An antenna hangs under each arm of a small drone, clear of the metal. Please design what it hangs from.

Measure down from the arm's axis. The arm is an aluminium tube, 34.9 mm across, with an 11.3 mm hole in its underside. A bonded saddle below continues that bore to 30 mm. The antenna is a 9 g radome with a socket 11.1 mm across and 12 mm deep. Its upper end must be at least 100 mm below the axis, and its lower end no more than 185 mm; the radome is 46 mm long. Its 1.8 mm coaxial lead has to reach the inside of the arm without being seen. It works at 2.4 and 5.8 GHz, so nothing conductive may stand beside it. Expect sun, propeller wash and a careless hand pushing the antenna with 10 N. We use 600 a year.

Nothing here needs more than a straight tube, provided that it does not conduct. A metal one would detune the antenna. Plastic tube, sawn to length, needs no tooling, so PVC stock of 11 mm is the choice. It enters the saddle and the radome's socket with room for adhesive.

The length is 119 mm. With the top 13 mm below the arm's axis, the end comes to 132 mm, and the antenna starts at 120 mm and ends at 166 mm. The top stands almost 4 mm inside the arm, so the lead enters without crossing the metal edge.

The 1.5 mm wall leaves an 8 mm bore for the lead. A 10 N push at the antenna's middle acts 113 mm below the saddle: 1,130 N mm over a section modulus of 94 mm³ is 12 MPa, which is modest for PVC.

The model, in CadQuery:

```python
"""Stalk. z = 0 at its top end, 13 mm below the arm's axis; z points down."""

import cadquery as cq

STALK_D = 11
STALK_WALL = 1.5
STALK_L = 119

result = (
    cq.Workplane("XY")
    .circle(STALK_D / 2)
    .circle(STALK_D / 2 - STALK_WALL)
    .extrude(STALK_L)
)
```
